This part joins a gearhead to a servo motor and encloses the shaft clamp between them. Stations are in mm from the gearhead's rear plate.
- Gearhead boss: 56 across, from 0 to 21, with four radial M4 threads at 8.5, on the diagonals.
- Motor face at 31: pilot 60 h6 projecting 2.5 forward, four M5 threads on a 75 circle, on the diagonals.
- Clamp: 32 across; its screw is reached from one side at 25.5, 9.2 beside the axis, with a 3 mm hex key.
- The gearhead must come off while this part stays on the motor.
- Load: 6.5 N m of torque and a 4 kg motor with its centre of mass 110 behind its face.
- Room 90 square. The motor face reaches about 100 °C.
- Quantity: 2,000 a year.

Bending is small: 40 N × 133 mm = 5.3 N m, or 0.4 MPa in the neck. Alignment and heat matter more, so I use 6061-T6, which is light and conducts heat into the gearhead. Both bores are turned, which lets them be cut in one clamping for concentricity.

The neck is 65 mm outside over the 56 mm boss. Its 4.5 mm wall is set by the countersinks of the four radial M4 screws, which release the gearhead alone.

The rear flange is 75 mm square and 10 mm thick, with 5.5 mm corner cuts. The M5 heads sink 5 mm into its front, and their counterbores clear the neck by 0.25 mm. The pilot recess is 3 mm deep for a 2.5 mm pilot, so the flange seats on its face. A 6 mm cross hole admits the hex key.

The part in build123d (millimetres):

```python
"""Motor adapter, built along z from the gearhead's rear plate (z = 0) to the motor face (z = 31).

Names that end in _Y are stations from the gearhead's front mounting face instead; z = 0 lies at 55 there (NECK_Y).
"""

import math
from build123d import *

CLEAR = {3: 3.4, 4: 4.5, 5: 5.5, 6: 6.6}
COUNTERBORE = {3: 6, 4: 8, 5: 9.5}
SUNK_HEAD = 2.24  # a countersunk head's diameter over its thread's
CORNER_D = 103
MIDDLE_Y = 47
HUB_Y = 52
HUB_L = 33.5
CLAMP_W = 10
CLAMP_OFFSET = 9.2
CLAMP_Y = HUB_Y + HUB_L - CLAMP_W
MIDDLE_T, NECK_D, ADAPTER_Y, MOTOR_Y = 8, 65, 76, 86
BOSS_D = 56
NECK_SCREW_Y = 63.5
NECK_SCREW_R = 32.2
NECK_Y = MIDDLE_Y + MIDDLE_T
MOTOR_FLANGE, ADAPTER_CHAMFER = 75, 5.5
MOTOR_CIRCLE, MOTOR_PILOT_D, MOTOR_PILOT_L = 75, 60, 2.5  # motor face: four M5 on a 75 circle round a 60 h6 pilot
HEAD_DEPTH = 5
ACCESS_D = 6
FLIP = Rot(180, 0, 0)


def polar(radius, angle):
    return radius * math.cos(math.radians(angle)), radius * math.sin(math.radians(angle))


def circle_of(diameter, count, start=0):
    return [polar(diameter / 2, start + 360 * k / count) for k in range(count)]


def on_front(points, z):
    """Places on a face that looks toward -z."""
    return [Pos(x, y, z) * FLIP for x, y in points]


def radial(angle, radius, z, aside=0):
    """A place whose z axis points outward at that angle."""
    return Rot(0, 0, angle) * Pos(radius, aside, z) * Rot(0, 90, 0)


def half_section(outside, inside=None):
    inside = inside or [(0, outside[0][1]), (0, outside[-1][1])]
    with BuildSketch(Plane.XZ) as section:
        with BuildLine():
            Polyline(*[(d / 2, z) for d, z in outside + inside[::-1]], close=True)
        make_face()
    return section.sketch


def cut_square(side, corner):
    with BuildSketch() as square:
        Rectangle(side, side)
        chamfer(square.vertices(), corner)
    return square.sketch


MOTOR_BOLTS = circle_of(MOTOR_CIRCLE, 4, 45)
DIAGONALS = (45, 135, 225, 315)
NECK_L, ADAPTER_L = ADAPTER_Y - NECK_Y, MOTOR_Y - NECK_Y
ADAPTER_OUTSIDE = [(NECK_D, 0), (NECK_D, NECK_L), (CORNER_D, NECK_L), (CORNER_D, ADAPTER_L)]
ADAPTER_INSIDE = [(BOSS_D + 1, 0), (BOSS_D, 0.5), (BOSS_D, ADAPTER_L - MOTOR_PILOT_L - 0.5), (MOTOR_PILOT_D, ADAPTER_L - MOTOR_PILOT_L - 0.5),
                  (MOTOR_PILOT_D, ADAPTER_L - 0.5), (MOTOR_PILOT_D + 1, ADAPTER_L)]
NECK_SINK_D = SUNK_HEAD * 4 + NECK_D - 2 * NECK_SCREW_R
ACCESS_Y = CLAMP_Y + CLAMP_W / 2

with BuildPart() as adapter:
    revolve(half_section(ADAPTER_OUTSIDE, ADAPTER_INSIDE), Axis.Z)
    extrude(cut_square(MOTOR_FLANGE, ADAPTER_CHAMFER), ADAPTER_L, mode=Mode.INTERSECT)
    with Locations(on_front(MOTOR_BOLTS, NECK_L)):
        CounterBoreHole(CLEAR[5] / 2, COUNTERBORE[5] / 2, HEAD_DEPTH)
    with Locations([radial(a, NECK_D / 2, NECK_SCREW_Y - NECK_Y) for a in DIAGONALS]):
        CounterSinkHole(CLEAR[4] / 2, NECK_SINK_D / 2, NECK_D / 4, 90)
    with Locations(radial(0, MOTOR_FLANGE / 2, ACCESS_Y - NECK_Y, CLAMP_OFFSET)):
        Hole(ACCESS_D / 2, MOTOR_FLANGE / 4)  # the key reaches the clamp screw here

result = adapter.part
```
